At each end of a shoe bench one short rail ties two legs together under the seat and another does so under the shelf, which makes 20,000 a year. The legs' edges are 317 mm apart and their outer faces are flush with the rail's. Take the rail's middle, its outer face and the outside of its board-carrying side as datums: M6 bolts enter the outer face 136 mm to each side and 17.5 mm from the board side, into 10 mm square nuts welded inside; 3.9 mm board screws pass 100 mm to each side, 24 mm in; and a mesh to be welded inside starts 28 mm from the board side. The seat lies on top of its rail, the shelf drops inside its own, and a test load of 1,300 N may press anywhere on the upper one.

One piece has to work both ways up: flange at the top under the seat, flange at the bottom under the shelf. All holes are therefore symmetric about the middle, and turning the rail over gives the other use.

It is a 35 x 35 x 2 mm angle in S235. One flange takes the board; the other is the outer face, and its far edge gives the mesh a 7 mm lap for welding. With 1,300 N at the middle and pinned ends, 1,300 x 317/4 = 103,000 N mm on a modulus of about 640 mm³ is 161 MPa, below the 235 MPa yield, so no lip is needed.

The rail is punched and roll formed, then cut to 317 mm at most. Any shortfall is filled by the butt weld to the leg. Bolt holes are 7 mm, and the screw slots, 8 x 4.5 mm, run across the flange.

The model, in FreeCAD:

```python
"""Short rail."""

import math

import FreeCAD as App
import Part
from FreeCAD import Vector

DEPTH = 400
ANGLE, ANGLE_T = 35, 2           # section of legs and rails
BEND_R = 2                       # inside the square bends; it rounds the corners a little more
GUSSET_T = 2.5
BOLT_HEAD = 4
BOLT_HOLE = 7                    # in legs and rails
BOLT_EDGE = ANGLE / 2            # from the rail's board side to its bolts, and from a leg's corner to the leg's own bolt
BOLT_PITCH = 40                  # from that leg bolt on to the rail's bolt
SLOT_L, SLOT_W = 8, 4.5          # screw slots let the rails follow the frame's size
SCREW_INSET = 24                 # from a rail's outer face
SCREWS_Y = (-100, 100)           # along a short rail
HALF_Y = DEPTH / 2 - BOLT_HEAD - GUSSET_T                      # outer faces of legs and rails
SHORT_RAIL_L = 2 * (HALF_Y - ANGLE)                            # at most; the weld fills what it lacks
BOLT_FAR = BOLT_EDGE + BOLT_PITCH


def angle_bar(width, t, length):
    """A sheet bent square: heel along the x axis, flanges along +y and +z."""
    x = -length / 2
    c = t + BEND_R                                 # centre of the bend, in y and z
    outer = c - (BEND_R + t) * math.sqrt(0.5)      # middle of the outer arc
    inner = c - BEND_R * math.sqrt(0.5)            # middle of the inner arc
    profile = Part.Wire([
        Part.makeLine(Vector(x, c, 0), Vector(x, width, 0)),
        Part.makeLine(Vector(x, width, 0), Vector(x, width, t)),
        Part.makeLine(Vector(x, width, t), Vector(x, c, t)),
        Part.Arc(Vector(x, c, t), Vector(x, inner, inner), Vector(x, t, c)).toShape(),
        Part.makeLine(Vector(x, t, c), Vector(x, t, width)),
        Part.makeLine(Vector(x, t, width), Vector(x, 0, width)),
        Part.makeLine(Vector(x, 0, width), Vector(x, 0, c)),
        Part.Arc(Vector(x, 0, c), Vector(x, outer, outer), Vector(x, c, 0)).toShape(),
    ])
    return Part.Face(profile).extrude(Vector(length, 0, 0))


def screw_slot(x, y):
    """A slot along y, through the flange that lies on the xy plane."""
    r = SLOT_W / 2
    h = SLOT_L / 2 - r
    outline = Part.Wire([
        Part.makeLine(Vector(x + r, y - h, 0), Vector(x + r, y + h, 0)),
        Part.Arc(Vector(x + r, y + h, 0), Vector(x, y + h + r, 0), Vector(x - r, y + h, 0)).toShape(),
        Part.makeLine(Vector(x - r, y + h, 0), Vector(x - r, y - h, 0)),
        Part.Arc(Vector(x - r, y - h, 0), Vector(x, y - h - r, 0), Vector(x + r, y - h, 0)).toShape(),
    ])
    return Part.Face(outline).extrude(Vector(0, 0, ANGLE_T))


bolt_holes = [
    Part.makeCylinder(BOLT_HOLE / 2, ANGLE_T, Vector(s * (HALF_Y - BOLT_FAR), 0, BOLT_EDGE), Vector(0, 1, 0))
    for s in (-1, 1)
]
screw_slots = [screw_slot(x, SCREW_INSET) for x in SCREWS_Y]

result = angle_bar(ANGLE, ANGLE_T, SHORT_RAIL_L).cut(bolt_holes + screw_slots)
Part.show(result)
```
